- Job: an anchor for the cable ties that hold a robot's cabinet cables, so that a tug doesn't reach the plugs.
- It sits on the outside of a flat vertical plate, on one M5 screw. Datum: that screw. It also clamps the plate, 4 mm thick, over a 1 mm rubber gasket to the casting behind.
- The plate's edge is 8 mm to one side. On the other side the head of an earth screw begins about 40 mm away.
- Neighbouring screw heads, 9.5 mm across, are 31 mm below and 34 mm above.
- The plugs' housings stand 31 mm off the plate, and the ties should hold the cables at about that distance.
- Load: a 200 N tug, in any direction, at the ties.
- Shop floor, splashes. 300 a year.

One screw and one tie point call for a simple angle: laser-cut from 4 mm mild steel, bent once and painted.

The foot is 28 mm long and ends 8 mm past the screw, flush with the plate's edge. The upright stands 20 mm to the other side, which leaves about 20 mm to the earth screw. A width of 24 mm passes between the neighbouring screws.

The upright is 47 mm high. Its eye, 10 mm square, is centred at 33 mm, level with the fronts of the plug housings, and leaves 7 mm of steel on each side and 9 above.

A 200 N tug bends the foot most at its screw hole, when it slants outward and toward the plate's edge, square to the line from screw to eye. That is 200 × √(31² + 18²) = 7170 N mm, and beside that hole and the pin's 7170 / (15.5 × 4² / 6) = 173 MPa, under the 235 MPa of the steel. The bend has 4 mm inside radius, and still leaves a flat for the screw's head. A tug straight up or down puts 200 × 18 = 3600 N mm on the one screw. The gasket lets that screw clamp with some 2 kN at most, which holds about 2000 × 0.15 × 5 = 1500 N mm by friction. On the screw alone the tab would keep the cables, but turn by about 65 degrees and let them give some 16 mm toward the tug.

So a 3 × 8 spring pin joins the foot to the plate, 8 mm above the screw, in a 3 mm hole drilled through each. The pin bears 3600 / 8 = 450 N, which is light for it. The hole in the plate is asked of the plate's designer: 3 mm, right through, 8 mm above the tab's screw. The gasket closes it from behind.

CAD program (CadQuery, mm):

```python
"""Tie tab. Takes the ties that hold the cabinet's cables; the screw is on z."""

import cadquery as cq

CLEAR = {3: 3.4, 4: 4.5, 5: 5.5, 6: 6.6, 8: 9, 10: 11, 12: 13.5, 16: 18}
TAB_T = 4
TAB, TAB_TOE, TAB_EYE = (24, 47, 28), 8, (33, 10)  # width, length, foot; past the screw; height and size of the eye
TAB_PIN = (8, 3)  # a spring pin keeps the foot from turning: distance above the screw, diameter

width, length, foot = TAB
back = TAB_TOE - foot

# bent sheet, with an inside bend radius of one thickness
part = (
    cq.Workplane("XZ")
    .polyline([
        (back, length),
        (back, 0),
        (TAB_TOE, 0),
        (TAB_TOE, TAB_T),
        (back + TAB_T, TAB_T),
        (back + TAB_T, length),
    ])
    .close()
    .extrude(width / 2, both=True)
    .edges(cq.selectors.NearestToPointSelector((back, 0, 0)))
    .fillet(2 * TAB_T)
    .edges(cq.selectors.NearestToPointSelector((back + TAB_T, 0, TAB_T)))
    .fillet(TAB_T)
)

# screw and spring pin
holes = (
    cq.Workplane("XY")
    .circle(CLEAR[5] / 2)
    .moveTo(0, TAB_PIN[0])
    .circle(TAB_PIN[1] / 2)
    .extrude(TAB_T)
)

# eye for the ties
eye = (
    cq.Workplane("YZ", origin=(-foot, 0, TAB_EYE[0]))
    .rect(TAB_EYE[1], TAB_EYE[1])
    .extrude(20)
    .edges("|X")
    .fillet(0.5)
)

result = part.cut(holes).cut(eye)
```
